A crop robot's right gearmotor and wheel-bearing housing need one mount that keeps them on a common axis, ahead of the body's side wall. Measured rearward and upward from that axis, the wall begins at 88 mm and has M6 nuts at (108, −12), (108, 49), (154, −12) and (154, 49); the gearmotor, inboard, has a 34 mm spigot 3 mm long and three M6 bosses on a 50.8 mm circle at 60, 180 and 300° from rearward, and the housing, outboard, has a 34 mm spigot 4 mm long, an 88 mm flange and four M6 holes on a 70 mm circle at 45°. The wheel pushes up with 127 N, 111 mm outboard of the wall, and three times that on a step; its screw heads sweep past 10.8 mm outboard of the wall at radii of 107 to 115 mm, and 10 mounts are needed a year.

Both spigots enter one 34 mm bore, so a single cut aligns motor and bearings. Together they are 7 mm long, and an 8 mm plate leaves 1 mm between them. I mill it from 6061 plate, which also takes the housing's four M6 threads directly.

The motor and wall screws are countersunk from the outboard face. The housing's flange lies over the motor screws, and the wheel's screw heads pass 2.8 mm from the plate just where the forward wall screws sit, so a raised head would be struck.

The offset wheel load twists the arm: 127 N × 107 mm = 13.6 Nm. On a neck about 92 mm high that gives 3 × 13,600 / (92 × 8²) = 7 MPa, or 21 MPa on a step. The outline is a round end over the bearing flange, blended into a broad arm that covers the four wall screws.

The part in CadQuery (millimetres):

```python
"""Right drive plate. Carries the gearmotor on one face and the bearing housing on the other, both on one bore.

The origin lies on the axis, in the inboard face; x points rearward, y up and z outboard.
PLATE_Z and the second values in PLATE_SCREWS are heights above the floor, which lies AXLE_Z below the axis.
"""

import math
import cadquery as cq

CLEAR = {3: 3.4, 4: 4.5, 5: 5.5, 6: 6.6, 8: 9, 10: 11}  # clearance holes
SUNK_D = 13.5  # countersink for ISO 10642 M6
LEAD_IN = 0.5
TYRE_D = 320
AXLE_Z = TYRE_D / 2
PILOT_D = 34
HOUSING_SCREW_R = 35
BOSS_R, BOSS_ANGLES = 25.4, (60, 180, 300)  # three M6 on a 50.8 circle
PLATE_T, PLATE_R, PLATE_END, PLATE_Z = 8, 46, 168, (131, 225)
PLATE_SCREWS = [(y, z) for y in (108, 154) for z in (148, 209)]
NOSE_Y = 88


def polar(radius, angles):
    return [(radius * math.cos(math.radians(a)), radius * math.sin(math.radians(a))) for a in angles]


def circle_of(radius, count, start=0):
    return polar(radius, [start + 360 * k / count for k in range(count)])


HOUSING_SCREWS = circle_of(HOUSING_SCREW_R, 4, 45)
BOSSES = polar(BOSS_R, BOSS_ANGLES)
PLATE_OUTLINE = [(-PLATE_R, -PLATE_R), (PLATE_R, -PLATE_R), (NOSE_Y, PLATE_Z[0] - AXLE_Z), (PLATE_END, PLATE_Z[0] - AXLE_Z),
                 (PLATE_END, PLATE_Z[1] - AXLE_Z), (NOSE_Y, PLATE_Z[1] - AXLE_Z), (PLATE_R, PLATE_R), (-PLATE_R, PLATE_R)]
PLATE_SUNK = BOSSES + [(y, z - AXLE_Z) for y, z in PLATE_SCREWS]

plate = (
    cq.Workplane("XY")
    .polyline(PLATE_OUTLINE)
    .close()
    .extrude(PLATE_T)
    .edges("|Z and (not (<X or >X))")
    .fillet(30)
    .edges("|Z and <X")
    .fillet(PLATE_R - 1)
    .edges("|Z and >X")
    .fillet(6)
)

plate = (
    plate.faces(">Z")
    .workplane(origin=(0, 0, PLATE_T))
    .pushPoints([(0, 0)])
    .cskHole(PILOT_D, PILOT_D + 2 * LEAD_IN, 90)
    .pushPoints(HOUSING_SCREWS)
    .hole(6)
    .pushPoints(PLATE_SUNK)
    .cskHole(CLEAR[6], SUNK_D, 90)
)

result = plate
```
